- Anchors the balance spring on the tail of a swinging aluminium tube, 80 across, in a facade robot.
- Datum: the swing's pivot, on the tube's axis.
- The spring's hook, of 3.2 wire, sits 178 behind the pivot and 45 off the axis, toward the back.
- It pulls with up to 214 N, rearward along the tube and across toward its axis, at 39 degrees to the axis.
- The lug joins the tube's left flank. The tube ends 175 behind the pivot, and its first 120 must stay clear.
- A fixed plate stands 10.5 beside the flank.
- The head swings 15 degrees all day, in spray.
- 50 a year.

A flat plate laid against the tube's flank keeps the spring's pull in its own plane, so nothing bends it sideways. I make it 5 mm thick, which leaves 5.5 mm to the fixed plate, and of 6061-T6 so that it welds to the tube.

It is a triangle with 9 mm corners. Its root lies along the tube for 50 mm, from 122 to 172 mm behind the pivot. The pull passes 54 mm from the root's middle: 214 × 54 / 2,083 = 5.5 MPa, low even for metal softened by welding.

The hook's hole is 5 mm, which lets the 3.2 mm wire turn as the head swings. Around it 6.5 mm of plate remains.

The outline is laser cut and the hole drilled. Tumbling then takes the sharp edges off, which the spring's much harder hook would otherwise crush.

CAD program (OpenSCAD, mm):

```openscad
// Tail lug. Welded along the left flank of the tube's tail; the balance spring hooks into it.
//
// From the pivot, x runs toward the back and y along the tube toward the head. z = 0 is the outer face, 45 left of the tube's axis; z = 5 lies on the flank.

$fn = 96;

LUG_T = 5;
LUG_HOOK = [-178, 45];
LUG_ROOT = [-172, -122];
HOOK_HOLE = 5;
HOOK_EDGE = 9;

along = LUG_HOOK[0];
back = LUG_HOOK[1];
eps = 0.01;

difference() {
    linear_extrude(LUG_T)
        offset(r = HOOK_EDGE)
            polygon([
                [0, LUG_ROOT[0] + HOOK_EDGE],
                [back, along],
                [0, LUG_ROOT[1] - HOOK_EDGE]
            ]);
    translate([back, along, -eps])
        cylinder(d = HOOK_HOLE, h = LUG_T + 2 * eps);
}
```
